This is the bottom of a bench-standing electric griddle. It ties the two side panels together and carries a water valve and a junction box; the griddle's weight goes down through the sides. Take x from the middle, y rearward and z up from the bench. The side panels' inner faces are at x ±423.5, with M5 studs at y -290, 20 and 330, z 17. Hollow front posts fill x 380 to 425 and y -375 to -340 on each side; their inner walls stop at z 2. At the rear the opening is 760 wide, and a removable sheet lies against y 385.5 from z 70 up. A 40 mm waste pipe at (369, 0) and a 32 mm overflow at (348, 110) end at z 5, and a push-fit socket comes over the first from below. A G1/2 inlet at x -306, z 45 and an M25 cable gland at x 230, z 32 leave rearward. M5 studs, welded to the finished floor and no part of this drawing, hold the valve at (-398, -249) and (-398, -215) and the junction box at (188, 329) and (272, 329); the studs for earth leads and cable clips are added in the same way. Expect wet floors and grease; 300 a year.

The base is mostly a spacer and a floor, so 1.5 mm 304 is enough, laser-cut with three flanges on the brake. The side flanges are 30 mm high and take the panels' studs in 8 mm holes, wide enough to absorb what bends and welds stray.

The rear flange is 80 mm high. It laps 10 mm up behind the removable sheet, and it carries the water inlet and the cable gland itself, so the sheet comes off without disconnecting anything. It is 758 wide, which leaves 1 mm at each side of the opening.

At the front the floor runs on under the posts' inner walls and shuts the posts from below. The two pipes get holes of 70 and 62 mm, 15 mm clear all round. That takes the socket on the waste, and lets any weep fall through instead of collecting inside near the wiring.

The part in OpenSCAD (millimetres):

```openscad
// Base.

$fn = 96;

W = 850;
T = 1.5;
PLAY = 0.5; // between fixed pieces
GAP = 1; // round those that are taken out
FRONT = -375; // y of the posts
REAR = 387; // y of the rear sheet
POST_W = 45;
POST_D = 35;
INNER = W / 2 - T;
POST_X = W / 2 - POST_W;
BACK = REAR - T;
BAY = 2 * (POST_X - GAP); // width of what fits between the posts
BASE_LIP = 30; // the base's side flanges
UPSTAND = 80; // the base's rear flange
SIDE_STUDS = [for (y = [-290, 20, 330]) [y, 17]]; // y, z
STUD_HOLE = 8;
DRAIN_X = 369;
WASTE_D = 40;
WASTE_ROOM = 15; // round both pipes in the base: takes the socket, and lets a weep fall clear
OVERFLOW_D = 32;
OVERFLOW_X = 348;
OVERFLOW_Y = 110;
G12 = 20.955;
PIPE_R = 30;
WATER_X = -366;
WATER_Z = 45;
INLET_X = WATER_X + 2 * PIPE_R;
JBOX_X = 230;
GLAND_D = 25;
GLAND_Z = 32;

first = FRONT + POST_D + T;
last = BACK - 3 * T;

// points of a quarter bend about c, from angle a to angle b
function bend(c, r, a, b) =
    let (n = $fn / 4)
    [for (i = [0 : n]) let (t = a + (b - a) * i / n) c + r * [cos(t), sin(t)]];

// floor between the posts, with the rear upstand
module rear() {
    c = [BACK - 2 * T, 2 * T];
    translate([-BAY / 2, 0, 0])
        rotate([90, 0, 90])
            linear_extrude(BAY)
                polygon(concat(
                    [[FRONT, T], [FRONT, 0]],
                    bend(c, 2 * T, -90, 0),
                    [[BACK, UPSTAND], [BACK - T, UPSTAND]],
                    bend(c, T, 0, -90)
                ));
}

// full-width floor, with the side lips
module sides() {
    left = [2 * T - INNER, 2 * T];
    right = [INNER - 2 * T, 2 * T];
    translate([0, last, 0])
        rotate([90, 0, 0])
            linear_extrude(last - first)
                polygon(concat(
                    [[-INNER, BASE_LIP]],
                    bend(left, 2 * T, 180, 270),
                    bend(right, 2 * T, 270, 360),
                    [[INNER, BASE_LIP], [INNER - T, BASE_LIP]],
                    bend(right, T, 360, 270),
                    bend(left, T, 270, 180),
                    [[T - INNER, BASE_LIP]]
                ));
}

// shuts the posts from below
module front() {
    width = 2 * (INNER - 3 * T);
    depth = POST_D - 2 * T;
    translate([-width / 2, first - depth, 0])
        cube([width, depth + T, T]); // runs into the floor by T
}

module base() {
    difference() {
        union() {
            rear();
            sides();
            front();
        }

        for (s = SIDE_STUDS)
            translate([0, s[0], s[1]])
                rotate([0, 90, 0])
                    cylinder(h = W, d = STUD_HOLE, center = true);

        for (p = [[WASTE_D, DRAIN_X, 0], [OVERFLOW_D, OVERFLOW_X, OVERFLOW_Y]])
            translate([p[1], p[2], 0])
                cylinder(h = 4 * T, r = p[0] / 2 + WASTE_ROOM, center = true);

        for (p = [[round(G12), INLET_X, WATER_Z], [GLAND_D, JBOX_X, GLAND_Z]])
            translate([p[1], BACK, p[2]])
                rotate([90, 0, 0])
                    cylinder(h = 4 * T, d = p[0] + PLAY, center = true);
    }
}

base();
```
